The deck at a submersible's bow carries a working arm, lamps, camera and valve chest. Sea water; two a year.

Datum: centre line, x to port; y forward from the hull's centre; mm.
- Aluminium rails below, x 130 to 190 each side, ending at y 1109; joined.
- Bumper below: 40 mm tube, radius 474 about (0, 885); joined.
- Hull nose: ball of radius 305 at (0, 692), 310 above the rails. It lifts straight out and needs 20 clear, up to 82 above the rails.
- Arm bearing: 72 across, through the deck at (345, 1105); four M8 around it at radius 48, first along x. Arm moment 250 N m, any direction.
- Arm bed, M8: (80, 1159), (80, 1211). Key access: (−1, 1167), (−1, 1203), (28, 1160), (28, 1210).
- Other M8: (−310, 928), (−272, 1105), (−412, 1078), (289, 915), (343, 884), (343, 946), (−262, 1220), (0, 1310), (225, 1245), (±80, 945), (±80, 1015), (±105, 1160).
- Chest, M6 from below, flush: (−28, 1189), (−104, 1140), (−126, 1238).

Many things stand on this deck at scattered points, so a plain plate with a hole for each beats any built-up frame. I use 12 mm 6061-T6, profile-cut and welded to the rails. An M8 thread then has one and a half diameters of depth, and no nuts are needed underneath.

The arm stands outboard of the rail. If a strip 200 mm wide carries its moment past the 72.5 mm bore and the two M8 threads in line with it, 111.5 mm of plate is left, and the stress is 250,000 / (111.5 × 12² / 6) = 93 MPa. Metal softened by welding yields at about 105 MPa, so that holds, but with only 12 MPa to spare.

The front edge is an arc of radius 488 about the bumper's centre. That is 14 mm past the middle of the tube, so the tube lies under solid plate where it is welded. At the back I cut a bay of radius 225 round the nose. The ball is 203 in radius at the height of 82, so 22 mm stay clear. The rear corners are rounded to 15. Four 16 mm holes let a key reach the arm's screws from below.

The model, in FreeCAD:

```python
"""Bow deck. Here y runs aft, so each y of the brief has its sign turned; z runs up from the underside, which lies on the rails."""

import math
import FreeCAD as App
import Part
from FreeCAD import Vector


def sin(degrees):
    return math.sin(math.radians(degrees))


def cos(degrees):
    return math.cos(math.radians(degrees))


def polar(radius, degrees, centre=(0, 0)):
    return (centre[0] + radius * cos(degrees), centre[1] + radius * sin(degrees))


def circle_of(count, radius, first=0):
    return [polar(radius, first + 360 * k / count) for k in range(count)]


def corners(x, y):
    return [(x, y), (-x, y), (-x, -y), (x, -y)]


def shifted(points, by):
    return [(x + by[0], y + by[1]) for x, y in points]


SIDES = (1, -1)  # port, starboard
CLEAR = {3: 3.4, 4: 4.5, 5: 5.5, 6: 6.6, 8: 9, 10: 11}
TILT = 16
LEG_END = 720
KEEL_FLOAT_SCREWS = shifted(corners(80, 35), (0, -980))
TRIM_STUD_X = 105
TRIM_STACKS = {(0, -1160): 3, (0, 930): 2}
TRIM_STUDS = [[(x + side * TRIM_STUD_X, y) for side in SIDES] for x, y in TRIM_STACKS]
BOW_Y = -885
BOW_BACK = -820
DECK_T = 12
DECK_R = 488
NOSE_Y = -LEG_END * cos(TILT)
BOW_SCREWS = [polar(425, turn, (0, BOW_Y)) for turn in (232, 270, 302)]
SWING = (345, -1105)
SWING_BASE = (25, -1185)
PIVOT_R = 36
PIVOT_SCREWS = circle_of(4, 48, 0)
ANCHOR_SCREWS = [(x, side * y) for x, y in ((-26, 18), (3, 25)) for side in SIDES]
BED_SCREWS = [(SWING_BASE[0] + 55, SWING_BASE[1] + side * 26) for side in SIDES]
CHEST = (-94, -1189)
CHEST_SCREWS = [(66, 0), (-10, 49), (-32, -49)]
SHELF_SCREWS = [(-310, -928), (-272, -1105), (-412, -1078)]
BOOM_FOOT_SCREWS = circle_of(3, 36, 180)
BOOMS = {"port": dict(foot=(325, -915))}


def holes(diameter, points):
    return [Part.makeCylinder(diameter / 2, DECK_T + 2, Vector(x, y, -1)) for x, y in points]


def countersunk(size, points):
    sinks = [Part.makeCone(1.14 * size, 0, 1.14 * size, Vector(x, y, 0)) for x, y in points]
    return holes(CLEAR[size], points) + sinks


BOOM_POSTS = shifted(BOOM_FOOT_SCREWS, BOOMS["port"]["foot"])
BED_POSTS = BED_SCREWS + shifted(PIVOT_SCREWS, SWING)


def bow_outline(radius, nose_r):
    outer_x = math.sqrt(radius ** 2 - (BOW_BACK - BOW_Y) ** 2)
    nose_x = math.sqrt(nose_r ** 2 - (BOW_BACK - NOSE_Y) ** 2)
    a = Vector(-outer_x, BOW_BACK, 0)
    b = Vector(outer_x, BOW_BACK, 0)
    c = Vector(nose_x, BOW_BACK, 0)
    d = Vector(-nose_x, BOW_BACK, 0)
    return Part.Face(Part.Wire([
        Part.Arc(a, Vector(0, BOW_Y - radius, 0), b).toShape(),
        Part.LineSegment(b, c).toShape(),
        Part.Arc(c, Vector(0, NOSE_Y - nose_r, 0), d).toShape(),
        Part.LineSegment(d, a).toShape(),
    ]))


deck = bow_outline(DECK_R, 225).extrude(Vector(0, 0, DECK_T))
back_corners = [e for e in deck.Edges
                if abs(e.CenterOfMass.z - DECK_T / 2) < 0.01 and abs(e.CenterOfMass.y - BOW_BACK) < 0.01]
deck = deck.makeFillet(15, back_corners)

cutters = holes(2 * PIVOT_R + 0.5, [SWING])
cutters += holes(8, BOW_SCREWS + SHELF_SCREWS + BOOM_POSTS + BED_POSTS + KEEL_FLOAT_SCREWS + TRIM_STUDS[0])
cutters += countersunk(6, shifted(CHEST_SCREWS, CHEST))
cutters += holes(16, shifted(ANCHOR_SCREWS, SWING_BASE))  # the arm's M8 cap screws, with 13 mm heads, go in through these from below

result = deck.cut(cutters).removeSplitter()
Part.show(result)
```
